- Role: one of two opposed fingers of a robot's claw. It hangs on two parallel links and carries an exchangeable fingertip.
- Datum: the inner link's pivot; x toward the tip, y away from the other finger, z across.
- Pivots: at (0, 0) and (-30, 27), on 5 mm pins. Both links are 19 mm wide and turn through 45°. With the jaws shut, they run back from the finger to the palm at 5.5° to x, leaning away from the other finger. Their ends have 5 and 6 mm radius.
- Fingertip: covers y = -5.5 to 13.5. Its notch, 30.2 mm wide in z, runs from x = 8 to a seat at 14. Two M4 screws enter at y = 4, z = ±5.4.
- The two fingers' gripping faces meet at y = -8.5.
- Load: 300 N of grip anywhere up to x = 61.
- Outdoors, wet. 120 a year.

With the jaws shut and the grip at the very tip, the inner link carries 300 x 91 / 24, about 1.1 kN, and the outer one, which also holds the finger against the grip's own push, 1.2 kN. Such a load wants a pin held on both sides, so the finger is a fork: two cheeks of 5.35 mm with a 19.3 mm slot, which leaves the links 0.3 mm of play. The pins are pressed into 4.98 mm holes in the cheeks and press on them with only about 22 MPa.

The slot ends at x = 7, clear of the inner link's 5 mm end. The solid nose from there to 14 joins the cheeks, fills the fingertip's notch and takes the two M4 threads. At 30 mm wide it fits the notch with 0.1 mm a side, so the notch takes twisting, while the screws clamp the fingertip against the push of the grip.

It is milled from 7075-T6, outline and pin holes in one set-up, so that the distance between the pivots is true and the fingers stay parallel. Then it is anodised.

The part in FreeCAD (millimetres):

```python
"""Main finger."""

import math
import FreeCAD as App
import Part
from FreeCAD import Vector

PIN_D, PIN_PRESS = 5, 0.02  # ISO 8734 dowel
PIN_TIGHT = PIN_D - PIN_PRESS
PALM_T = 30
FORK_GAP = 19.3
FINGER_V = 8.5
FINGER_NOSE = 14
TIP_U = (8, 61)
TIP_W = 19
PAD_T = 3
TIP_SCREW_Z = 9
CLAWS = {"Main": ((38, 46), (68, 19), 110, 45, 15, 8), "Second": ((32, 30), (56, 13), 66, 48, 3, 1.5)}
X, Z = Vector(1, 0, 0), Vector(0, 0, 1)


def polar(r, degrees):
    return r * math.cos(math.radians(degrees)), r * math.sin(math.radians(degrees))


def wrap(*discs):
    """Tangents and arcs counter-clockwise round discs (x, y, r); r = 0 is a corner, a negative r a hollow."""
    def touch(d, degrees):
        return Vector(d[0], d[1], 0) + Vector(*polar(d[2], degrees), 0)

    following = [*discs[1:], discs[0]]
    normals = [math.degrees(math.atan2(b[1] - a[1], b[0] - a[0]) - math.acos(max(-1, min(1, round((a[2] - b[2]) / math.dist(a[:2], b[:2]), 12))))) for a, b in zip(discs, following)]
    edges = []
    for k, (a, b) in enumerate(zip(discs, following)):
        before, after = normals[k - 1], normals[k]
        sweep = (after - before) % 360 if a[2] > 0 else -((before - after) % 360)
        if a[2]:
            edges.append(Part.Arc(touch(a, before), touch(a, before + sweep / 2), touch(a, after)).toShape())
        if (touch(a, after) - touch(b, after)).Length > 1e-4:
            edges.append(Part.LineSegment(touch(a, after), touch(b, after)).toShape())
    return Part.Face(Part.Wire(edges))


def drill(spots, out, d, depth):
    return [Part.makeCylinder(d / 2, depth, p, out * -1) for p in spots]


def pin_holes(spots, d):
    return drill([Vector(x, y, PALM_T / 2) for x, y in spots], Z, d, PALM_T)


claw = "Main"

(ou, ov), (iu, iv), *_ = CLAWS[claw]
inside, outside = PAD_T - FINGER_V, PAD_T + TIP_W - FINGER_V

profile = wrap((ou - iu, ov - iv, 7.5), (0, 0, -inside), (FINGER_NOSE, inside, 0), (FINGER_NOSE, outside, 0))
piece = profile.translated(Vector(0, 0, -PALM_T / 2)).extrude(Vector(0, 0, PALM_T))

fork = Part.makeBox(TIP_U[0] - 1 + iu, 3 * ov, FORK_GAP, Vector(-iu, -ov, -FORK_GAP / 2))
piece = piece.cut(fork)

holes = pin_holes([(0, 0), (ou - iu, ov - iv)], PIN_TIGHT)
holes += drill([Vector(FINGER_NOSE, (inside + outside) / 2, way * TIP_SCREW_Z) for way in (-0.6, 0.6)], X, 4, FINGER_NOSE - TIP_U[0] + 1)
for hole in holes:
    piece = piece.cut(hole)

result = piece.removeSplitter()
Part.show(result)
```
